The nut of a ball screw actuator is cut in its carriage. Balls of 2.381 mm leave the thread at one end and must be led back to the other, under the screw. We need 4,000 such returns a year.

Take the screw's axis and the nut's middle as datum. The balls leave at 7.15 mm either way along the axis, 5.12 mm to opposite sides and 1.15 mm above it. Seen from below, the line between these points lies 35.6° off the axis. The balls' paths run down and outward along that line, 21° from upright. The nut's groove flares to a 3 mm circle there.

The thread reaches 6.5 mm below the axis; the carriage's underside is at 13 mm and the rail's floor at 14 mm. A clamp goes beneath the return. The screw is 10 mm across and right-handed, with ball grooves of 10 mm lead. Everything runs in grease, at up to 3,000 rpm.

A bent channel cannot be cored in one piece, so the tube is two like halves, parted along the channel's centre line and each open to the die: 8,000 mouldings a year. The channel then keeps its size through the bends. Acetal slides well on steel and moulds accurately.

The channel is 2.7 mm wide, 0.32 mm more than a ball, so balls pass freely but cannot sit side by side. It follows the balls' own tangents at both ends and turns with a 4.5 mm radius. Each mouth flares to the same 3 mm circle as the nut, so a small offset makes no step.

Behind each mouth a solid scoop reaches into the screw's groove and lifts the balls out. The cross part spans 7.45 to 11.55 mm below the axis: 1 mm under the thread, with 1.45 mm left for the clamp. Each half has one 1.5 mm peg and one hole, placed so that two like halves close on each other.

The part in build123d (millimetres):

```python
"""Return tube. One half, parted along the channel, which is moulded to size; its peg enters the other half's hole."""

import math
from build123d import *

LEAD_IN = 0.3
SCREW_D = 10
LEAD = 10
BALL_CIRCLE = 10.5
NUT_BALL = 2.381
NUT_TURNS = 1.43  # at this length the tangents at both ends of the loaded helix lie in one upright plane
NUT_END_X = NUT_TURNS * LEAD / 2
LEAD_ANGLE = math.atan(LEAD / (math.pi * BALL_CIRCLE))
BLOCK_L = 28.5
MOUTH_Y, MOUTH_Z = (-BALL_CIRCLE / 2 * part(math.pi * NUT_TURNS) for part in (math.sin, math.cos))
MOUTH_X = math.hypot(NUT_END_X, MOUTH_Y)  # along the tube
TUBE_ANGLE = -math.degrees(math.atan2(MOUTH_Y, NUT_END_X))
LEG_SPLAY = math.acos(math.cos(LEAD_ANGLE) * MOUTH_Y / (BALL_CIRCLE / 2))
TUBE_BORE, TUBE_WALL, TUBE_BEND, TUBE_Z = 2.7, 0.7, 4.5, -9.5
TUBE_W, TUBE_EDGE_R, TUBE_PLAY = 5.2, 2, 0.1
TUBE_TOP, TUBE_BOTTOM = TUBE_Z + TUBE_BORE / 2 + TUBE_WALL, TUBE_Z - TUBE_BORE / 2 - TUBE_WALL
LEG_XS = (7.5, 10.7)  # centres of each leg's round ends
MOUTH_D = 3
FUNNEL_H = 1.6
SCOOP_GAP, SCOOP_ANGLES = 0.15, (24, 80)  # a solid scoop fills the screw's groove over these angles past the mouth
PEG_X, PEG_Z, PEG_D, PEG_L, PEG_PLAY = 7.2, -5.8, 1.5, 1, 0.05


def across(x, way=1):
    """The plane across the axis at x, with y and z as its axes; way = -1 turns it to face -x."""
    return Plane((x, 0, 0), x_dir=(0, way, 0), z_dir=(way, 0, 0))


def helix_point(x):
    """The ball centre in the nut's groove at x from the nut's middle, where the groove passes under the screw."""
    angle = 2 * math.pi * x / LEAD
    return Vector(x, BALL_CIRCLE / 2 * math.sin(angle), -BALL_CIRCLE / 2 * math.cos(angle))


def oblique_cone(wide, narrow, narrow_d):
    """The flare at a mouth of the ball return, between level circles."""
    with BuildPart() as cone:
        for centre, d in ((wide, MOUTH_D), (narrow, narrow_d)):
            with BuildSketch(Plane(centre)):
                Circle(d / 2)
        loft(ruled=True)
    return cone.part


def leg_point(z, side=1):
    """The centre of the return channel's leg at height z; the tube lies along x."""
    return Vector(side * (MOUTH_X + (MOUTH_Z - z) * math.tan(LEG_SPLAY)), 0, z)


def tube_path(top):
    """Centre line of the return channel, from one leg at height top to the other."""
    with BuildLine() as path:
        FilletPolyline(leg_point(top), leg_point(TUBE_Z), leg_point(TUBE_Z, -1), leg_point(top, -1), radius=TUBE_BEND)
    return path.wire()


def tube_channel():
    path = tube_path(MOUTH_Z + 1)
    flare = oblique_cone(leg_point(MOUTH_Z), leg_point(MOUTH_Z - FUNNEL_H), TUBE_BORE - TUBE_PLAY)
    with BuildPart() as channel:
        with BuildSketch(Plane(path @ 0, x_dir=(0, -1, 0), z_dir=path % 0)):
            Circle(TUBE_BORE / 2)
        sweep(path=path)
        with PolarLocations(0, 2):
            add(flare)
    return channel.part


def screw_room():
    """What the return tube leaves free for the screw, less a scoop behind each mouth."""
    first, last = SCOOP_ANGLES
    groove = Edge.make_three_point_arc(*[helix_point(NUT_END_X + LEAD * angle / 360) for angle in (first, (first + last) / 2, last)])
    with BuildPart() as scoop:
        with BuildSketch(Plane(groove @ 0, x_dir=(groove @ 0) - groove.arc_center, z_dir=groove % 0)):
            Circle(NUT_BALL / 2 - SCOOP_GAP)
        sweep(path=groove)
    with BuildPart() as room:
        with BuildSketch(across(0)):
            Circle(SCREW_D / 2 + SCOOP_GAP)
            Rectangle(SCREW_D + 2 * SCOOP_GAP, SCREW_D, align=(Align.CENTER, Align.MIN))
        extrude(amount=BLOCK_L, both=True)
        with PolarLocations(0, 2):
            add(scoop.part, mode=Mode.SUBTRACT)
    return room.part.rotate(Axis.Z, -TUBE_ANGLE)


def tube_blank():
    """The outside of the whole return tube."""
    with BuildPart() as blank:
        with BuildSketch(Plane.XY.offset(TUBE_BOTTOM)):
            SlotCenterToCenter(2 * LEG_XS[1], TUBE_W)
        extrude(amount=TUBE_TOP - TUBE_BOTTOM)
        with BuildSketch(Plane.XY.offset(TUBE_TOP)):
            with PolarLocations(sum(LEG_XS) / 2, 2):
                SlotCenterToCenter(LEG_XS[1] - LEG_XS[0], TUBE_W)
        extrude(amount=MOUTH_Z - TUBE_TOP)
        fillet(blank.edges().group_by(Axis.Z)[0], TUBE_EDGE_R)
        chamfer(blank.edges().group_by(Axis.Z)[-1], LEAD_IN)
    return blank.part


blank, channel, room = tube_blank(), tube_channel(), screw_room()
with BuildPart() as tube:
    add(blank)
    add(channel, mode=Mode.SUBTRACT)
    add(room, mode=Mode.SUBTRACT)
    split(bisect_by=Plane.XZ, keep=Keep.BOTTOM)
    with BuildSketch(Plane.XZ):
        with Locations((PEG_X, PEG_Z)):
            Circle(PEG_D / 2)
    extrude(amount=PEG_L)
    chamfer(tube.edges().sort_by(Axis.Y)[0], LEAD_IN)
    with Locations(Plane.XZ):
        with Locations((-PEG_X, PEG_Z)):
            Hole((PEG_D + PEG_PLAY) / 2, PEG_L + LEAD_IN)

result = tube.part
```
